- Closes the open rear channel of a robot's bridge, which holds a stepper motor and its leads.
- Datum: centre of the bridge's rear plane.
- Bridge: 130 mm high. With its end plates it is 500 mm long.
- Seats: a solid 12 mm edge along the top and one along the bottom.
- Motor: 56.4 mm square, centred 210 mm towards the left end seen from the front. Its rear face is 8.5 mm inside the plane. It runs warm and needs air.
- Fingers must be kept out; a dealer removes the part to reach the motor.
- No load beyond handling.
- 300 a year.

Solid edges run along the top and bottom of the channel, so a flat sheet is enough and nothing has to be bent. It is 5052 aluminium, 1.5 mm thick and 499 × 130 mm.

Six M3 button screws, three in each edge and 200 mm apart, hold it. They all come out from behind, which opens the whole channel for service.

Seven slots, 4 × 60 mm on an 8 mm pitch, lie over the motor. Together they span 52 mm, nearly the motor's width, and open about 1,650 mm² for air. At 4 mm wide they keep fingers out.

The slots lie to one side of the middle, so the sheet fits only one way round if the air is to reach the motor. Outline, slots and holes are cut by laser in one go. The edges are brushed, because the sheet is too long to tumble, and it is anodised.

The part in CadQuery (millimetres):

```python
"""Beam back, drawn flat: z = 0 is the bridge's rear plane, z points to the rear, y up, and x to the left seen from the front."""

import cadquery as cq

SIDES = (-1, 1)
BASE_W = 500
SHEET = 1.5  # thickness
BEAM_H = 130
BEAM_BOSS = 12
MOTOR_X = 210
CLEARANCE = {3: 3.4, 4: 4.5, 5: 5.5, 6: 6.6}
BOSS_Y = BEAM_H / 2 - BEAM_BOSS / 2 - 0.5
BEAM_BACK_SCREWS = [(x, s * BOSS_Y) for x in (-200, 0, 200) for s in SIDES]

# air for the motor
windows = (
    cq.Workplane("XY", origin=(MOTOR_X, 0, 0))
    .rarray(8, 1, 7, 1)
    .rect(4, 60)
    .extrude(SHEET)
    .edges("|Z")
    .fillet(1.5)
)

cover = (
    cq.Workplane("XY")
    .box(BASE_W - 1, BEAM_H, SHEET, centered=(True, True, False))
    .edges("|Z")
    .fillet(2)
    .cut(windows)
    .faces(">Z")
    .workplane(origin=(0, 0, SHEET))
    .pushPoints(BEAM_BACK_SCREWS)
    .hole(CLEARANCE[3])
)

result = cover
```
